Design the closure for the round openings in a robot's hollow aluminium arm. A fitter reaches the joint's bolts through them, so the closure must come off and go back without special tools. Each opening is a machined bore of 124 mm diameter, 11 mm deep, with a 0.8 mm chamfer at its mouth. The flat face round it is at least 150 mm across. Inside are only cables and bolt heads, with no oil or pressure. Outside there is coolant mist and swarf, and the arm is sealed to IP54. It swings at 180 degrees a second, and people will lean on it. There are two openings on each robot and 1,500 robots a year.

Nothing loads this cap but splashes and hands, and 3,000 a year pay for a mould, so I mould it in PC-ABS in the arm's colour. Screws would need tapped holes in a face only 12 mm wide, so one O-ring both seals and holds it.

The rim is 146 mm across and covers the bore's edge. Below it a spigot goes 7 mm into the bore. The spigot's bead is 123.2 mm across, 0.4 mm clear all round, and its lower edge is tapered to find the bore. Between bead and rim lies a groove 4.2 mm wide, with its floor at 119.2 mm diameter. That leaves 2.4 mm for a 3 mm cord, a squeeze of 20 percent. The groove is an undercut, so the mould needs sliding jaws.

The top is a shallow dome, 9 mm high and 3 mm thick at the middle, which stiffens it against a leaning hand. It is hollow underneath, to keep the dome's wall thin.

With a plain rim the cap would go on but couldn't be lifted off cleanly: the rim lies flat on the arm, its edge leans inward, and the O-ring grips. So the rim's underside has a notch for a flat screwdriver, 12 mm wide, 1.5 mm high and 6 mm in from the edge, with 2 mm of rim left above it. It lies outside the O-ring, so it lets nothing in, and the middle of one sliding jaw can form it.

The rim is 3.5 mm thick from edge to groove, and the dome and the hollow under it rise from there. A dome that sloped right out to the edge would make the solid rim 4.5 mm thick there and nearly 6 mm at the groove, against 3 mm in the dome, and would leave sink marks.

The part in OpenSCAD (millimetres):

```openscad
// Arm cap.

$fn = 180;

eps = 0.01;

LEAD = 0.8;  // lead-in of seats and shaft ends

// Cap: an O-ring holds and seals it
CAP_D = 146;
CAP_BORE = 124;
CAP_HEIGHT = 9;
CAP_WALL = 3;
CAP_EDGE = 3.5;
CAP_SPIGOT = 7;
CAP_PLAY = 0.4;
CAP_GLAND = 2.4;
CAP_GROOVE = 4.2;

// under the rim: a flat screwdriver lifts the cap here
CAP_NOTCH_DEPTH = 6;
CAP_NOTCH_WIDTH = 12;
CAP_NOTCH_HEIGHT = 1.5;

CAP_NECK = CAP_BORE / 2 - CAP_GLAND;

rim = CAP_D / 2;
bead = CAP_BORE / 2 - CAP_PLAY;
top = CAP_HEIGHT;

function direction(a, b) =
    let (d = [b.x - a.x, b.y - a.y]) d / norm(d);

// Outline of a polygon whose points are [u, v], or [u, v, radius] where it is rounded.
function rounded(points, steps = 16) =
    let (n = len(points))
    [
        for (i = [0 : n - 1])
            let (here = points[i])
            if (len(here) < 3) here
            else
                let (
                    arrive = direction(points[(i + n - 1) % n], here),
                    leave = direction(here, points[(i + 1) % n]),
                    sine = cross(arrive, leave),
                    radius = sign(sine) * here[2],
                    centre = [here.x, here.y] + (leave - arrive) * (radius / sine),
                    start = atan2(-arrive.x, arrive.y),
                    sweep = atan2(sine, arrive * leave)
                )
                for (k = [0 : steps])
                    let (angle = start + sweep * k / steps)
                    centre + radius * [cos(angle), sin(angle)]
    ];

// A profile of [radius, z] or [radius, z, corner radius], revolved about z.
module turned(profile) {
    rotate_extrude()
        polygon(rounded(profile));
}

difference() {
    turned([
        // spigot with the O-ring groove
        [CAP_NECK - 2, -CAP_SPIGOT],
        [bead - LEAD, -CAP_SPIGOT],
        [bead, -CAP_GROOVE - 1],
        [bead, -CAP_GROOVE],
        [CAP_NECK, -CAP_GROOVE],
        [CAP_NECK, 0],
        // rim and domed top
        [rim, 0],
        [rim - 1, CAP_EDGE, 2],
        [CAP_NECK, CAP_EDGE, 30],
        [30, top, 150],
        [0, top],
        // hollow inside
        [0, top - CAP_WALL],
        [30, top - CAP_WALL, 150],
        [CAP_NECK - 2.5, 1, 2]
    ]);

    // screwdriver notch
    translate([rim - CAP_NOTCH_DEPTH, -CAP_NOTCH_WIDTH / 2, -CAP_NOTCH_HEIGHT])
        cube([CAP_NOTCH_DEPTH + eps, CAP_NOTCH_WIDTH, 2 * CAP_NOTCH_HEIGHT]);
}
```
